- Reclining back of a child's rocker, behind a cushion; it swings between 31° and 63° from level.
- Datum: the hinge axis. It turns in 20.8 mm bores of two side frames, whose inner faces are 364 mm apart. Nuts with a 19 x 5 mm thread bear 9 mm outside those faces, and must leave it free to turn.
- Two links prop it, 160 mm up the back and 11 mm behind the line from hinge to top. Their inner faces are 212 mm from the middle, outside the side frames. They have the same bores, with nuts that bear 5 mm outside those faces.
- Shoulder straps pass through 262 mm up, 66.5 mm either side, skewed 11°. Each ends in a 50 x 26 mm plate, 9.5 mm thick with its strap, that must pass. No opening of 5.3 to 9.5 mm.
- Loads: 250 N rearward at the links' height; 200 N forward at one strap, which puts up to 241 N on one link.
- Yearly need: 30,000.

The forward strap pull governs, with up to 241 N on one of the links, which stand 32 mm outside the panel. Round bosses of 24 mm reach out to them from the panel's edge, with a 3 mm radius at the root. The bending there is 241 N x 35.5 mm / 824 mm³, about 10 MPa; HDPE yields near 24. The link's load peaks with the back at 63°, where the links' line passes only 142 mm from the hinge: 200 N x 262 / 142, of which the link nearer the strap takes 65.4%.

The panel is blow-moulded HDPE, 360 mm wide, which leaves 2 mm to each side frame. It is 32 mm thick and bowed 11 mm rearward, so the bosses leave it at mid-thickness. Two grooves across the rear weld the skins together and stiffen the span. The top edge dips between two horns.

All four threaded studs are formed in the mould. Each nut bottoms on its stud about 1 mm short of its seat, so the joint keeps turning.

The strap slots widen toward the front from a rounded 10.3 mm throat, which lets the folded plate through and traps no finger.

The model, in CadQuery:

```python
"""Backrest."""

import math
import cadquery as cq

WALL = 2.5
DRAFT = 1.5
EDGE_R = 4
MOUTH_R = 3
INSIDE_R, EASE = 1.4, 0.8  # inside, the skin rounds a corner to this at least, and spreads a step over this share of its wall
JOURNAL_D = 20
JOURNAL_L = 20
JOURNAL_ROOT_R = 1.5
THREAD_D, ROOT_D, PITCH, TURNS = 19, 16, 5, 2  # a coarse buttress thread
RIDGE_Z, RIDGE_W, CREST_W, FLANK = 2, 2.4, 1.4, 0.25  # it starts so far from the journal; the loaded flank rises so far
NUT_H = 18.5
HEAD_H = 4
COUNTERBORE = 19
STUD_L = NUT_H - HEAD_H
END_FLOAT = 1
INNER_Y, SIDE_T = 182, 28
OUTER_Y = INNER_Y + SIDE_T
RIB_L = 310
RIB_W = 28
RIB_R = 3.7
TACK = 3
SLOT_L, SLOT_W, SLOT_TAPER = 28, 8.5, 15  # for 25 mm webbing: a funnel whose rounded throat passes an anchor with its folded strap, and traps no finger
BACK_T = 32
BACK_L = 308
BACK_BOW = 11
BACK_Y = INNER_Y - 2
HORN_W, HORN_H = 34, 26
BOSS_X, BOSS_D, BOSS_ROOT_R = 160, 24, 3
BACK_RIB_XS = (100, 200)
LINK_Y = OUTER_Y + 2
LINK_T = 24


def in_side_view(point, slope=0):
    """A frame at point (x, z) of the middle plane, turned about y by slope in degrees; a positive slope tips its x toward -z."""
    return cq.Location((point[0], 0, point[1]), (0, 1, 0), slope)


SIDE_FLOOR, LINK_FLOOR = OUTER_Y - COUNTERBORE, LINK_Y + LINK_T - COUNTERBORE  # floors of the counterbores


def placed(tool, frames):
    """Copies of a tool in the given frames."""
    return cq.Compound.makeCompound([tool.solids().val().moved(frame) for frame in frames])


def cut_rounded(body, tool, r):
    """Cut the tool from the body and round the edges where their faces meet."""
    old_edges = cq.Compound.makeCompound(body.edges().vals() + tool.Edges())
    return (
        body.cut(tool)
        .edges()
        .filter(lambda e: cq.Vertex.makeVertex(*e.positionAt(0.5).toTuple()).distance(old_edges) > 1e-3)
        .fillet(r)
    )


def recess(length, width, depth, t, taper=10, floor_r=2.5):
    """The steel that forms a recess below z = 0; it stands 5 proud."""
    grow = 2 * (5 * math.sin(math.radians(taper)) + t) / math.cos(math.radians(taper))
    return (
        cq.Workplane("YX", origin=(0, 0, 5))
        .slot2D(length + grow, width + grow)
        .extrude(5 + depth + t, taper=taper)
        .faces("<Z")
        .edges()
        .fillet(floor_r + t)
    )


def strap_slot(t):
    """The steel for a slot in a panel whose back is at z = 0."""
    sections = [
        cq.Sketch()
        .rect(
            SLOT_W + 2 * (z * math.tan(math.radians(SLOT_TAPER)) + t),
            SLOT_L + 2 * (z * math.tan(math.radians(DRAFT)) + t),
        )
        .vertices()
        .fillet(1.2 + t)
        .moved(cq.Location((0, 0, z)))
        for z in (-4, 40)
    ]
    return cq.Workplane("XY").placeSketch(*sections).loft(ruled=True)


def ends(x, y, z):
    """The frames at both ends of a cross member, right one first; their z points outward."""
    return [cq.Location((x, -y, z), (1, 0, 0), 90), cq.Location((x, y, z), (1, 0, 0), -90)]


def stud(t):
    """Along z; z = 0 is the face of a nut that is screwed home."""
    journal, core, step = JOURNAL_D / 2 - t, ROOT_D / 2 - t, -0.2
    profile = cq.Workplane("XZ").moveTo(0, -JOURNAL_L).lineTo(journal, -JOURNAL_L)
    if t:
        a = math.acos((ROOT_D / 2 - journal) / t)
        profile = profile.lineTo(journal, step - t * math.sin(a)).threePointArc(
            (ROOT_D / 2 - t * math.cos(a / 2), step - t * math.sin(a / 2)), (core, step)
        )
    else:
        profile = profile.lineTo(journal, step).lineTo(core, step)
    p = profile.lineTo(core, STUD_L - t).lineTo(0, STUD_L - t).close().revolve(360, (0, 0, 0), (0, 1, 0))
    if not t:
        helix = cq.Wire.makeHelix(PITCH, PITCH, ROOT_D / 2)
        foot, crest = ROOT_D / 2 - 0.2, THREAD_D / 2
        turn = (
            cq.Workplane("XZ")
            .polyline([(foot, 0), (crest, FLANK), (crest, FLANK + CREST_W), (foot, RIDGE_W)])
            .close()
            .sweep(helix, isFrenet=True)
        )
        for k in range(TURNS):
            p = p.union(turn.translate((0, 0, RIDGE_Z + k * PITCH)))
    return p


def flare(d, r, t):
    """The rounded root of a round bar that rises from a face at z = 0."""
    x, z = d / 2 + r, r - 0.1
    a = math.acos(0.65 * t / (r + t))
    rim = x - 0.65 * t
    return (
        cq.Workplane("XZ")
        .moveTo(0, -7)
        .lineTo(rim, -7)
        .lineTo(rim, z - (r + t) * math.sin(a))
        .threePointArc((x - (r + t) * math.cos(a / 2), z - (r + t) * math.sin(a / 2)), (x - r - t, z))
        .lineTo(0, z)
        .close()
        .revolve(360, (0, 0, 0), (0, 1, 0))
    )


def at(frame, x, y=0, z=0):
    return (frame * cq.Location((x, y, z))).toTuple()[0]


BACK_STUDS = ends(0, SIDE_FLOOR + END_FLOAT, 0) + ends(-BOSS_X, LINK_FLOOR + END_FLOAT, -BACK_BOW)


def bowed_panel(t):
    """The panel with round ends along an arc through the pivot, the bosses and the top."""
    mid = BACK_L / 2
    rise = (mid**2 - (BOSS_X - mid) ** 2 - BACK_BOW**2) / (2 * BACK_BOW)  # height of the arc's centre
    radius = math.hypot(mid, rise)
    h = BACK_T / 2 - t
    dx, dz = h * mid / radius, h * rise / radius
    return (
        cq.Workplane("XZ", origin=(0, BACK_Y - t, 0))
        .moveTo(dx, -dz)
        .threePointArc((dz, dx), (-dx, dz))
        .threePointArc((-mid, rise - radius + h), (dx - BACK_L, dz))
        .threePointArc((-BACK_L - dz, dx), (-BACK_L - dx, -dz))
        .threePointArc((-mid, rise - radius - h), (dx, -dz))
        .close()
        .extrude(2 * (BACK_Y - t))
    )


def backrest_body(t):
    """The pivot is the y axis; the backrest runs along -x and faces +z."""
    p = bowed_panel(t).faces("|Y").edges().fillet(EDGE_R - t)

    # the top edge dips between two horns
    dip = (
        cq.Workplane("XY")
        .box(100 + 2 * t, 2 * (BACK_Y - HORN_W + t), 80)
        .edges("|Z")
        .fillet(12 + t)
        .translate((HORN_H - BACK_L - BACK_T / 2 - 50, 0, 0))
    )
    p = cut_rounded(p, dip.val(), EDGE_R - t)

    rib = recess(RIB_L, RIB_W + 2, BACK_T - TACK, t, taper=15, floor_r=1)
    rib_frames = [on_bow(x) * cq.Location((0, 0, -BACK_T / 2), (1, 0, 0), 180) for x in BACK_RIB_XS]
    p = cut_rounded(p, placed(rib, rib_frames), RIB_R - t)
    p = cut_rounded(p, placed(strap_slot(t), BACK_SLOTS), max(MOUTH_R - t, INSIDE_R))

    r, shoulder = BOSS_D / 2 - t, LINK_Y - END_FLOAT / 2 - BACK_Y - t
    boss = (
        cq.Workplane("XZ")
        .polyline(
            [
                (0, 0),
                (r, 0),
                (r, shoulder),
                (JOURNAL_D / 2 - t - 0.1, shoulder + EASE * t),
                (0, shoulder + EASE * t),
            ]
        )
        .close()
        .revolve(360, (0, 0, 0), (0, 1, 0))
    )
    boss_ends = ends(-BOSS_X, BACK_Y, -BACK_BOW)
    return (
        p.union(placed(boss, boss_ends))
        .union(placed(flare(BOSS_D, BOSS_ROOT_R, t), boss_ends))
        .union(placed(stud(t), BACK_STUDS))
        .union(placed(flare(JOURNAL_D, JOURNAL_ROOT_R, t), ends(0, BACK_Y, 0)))
    )


def on_bow(x):
    """The frame of the backrest's middle surface at x from the pivot."""
    k = BACK_BOW / (BOSS_X * (BACK_L - BOSS_X))
    return in_side_view((-x, -k * x * (BACK_L - x)), math.degrees(k * (2 * x - BACK_L)))


SHOULDER_SLOT, SHOULDER_SLOT_SKEW = (262, 66.5), 11  # in the backrest, from its pivot
BACK_REAR = at(on_bow(SHOULDER_SLOT[0]), 0, 0, -BACK_T / 2)
BACK_SLOTS = [
    cq.Location((BACK_REAR[0], way * SHOULDER_SLOT[1], BACK_REAR[2]), (0, 0, 1), way * SHOULDER_SLOT_SKEW)
    for way in (-1, 1)
]
open_stud = BACK_STUDS[3]

opening = cq.Workplane("XY", origin=(0, 0, STUD_L - WALL)).circle(ROOT_D / 2 - WALL).extrude(2 * WALL)

result = backrest_body(0).cut(backrest_body(WALL)).cut(placed(opening, [open_stud]))
```
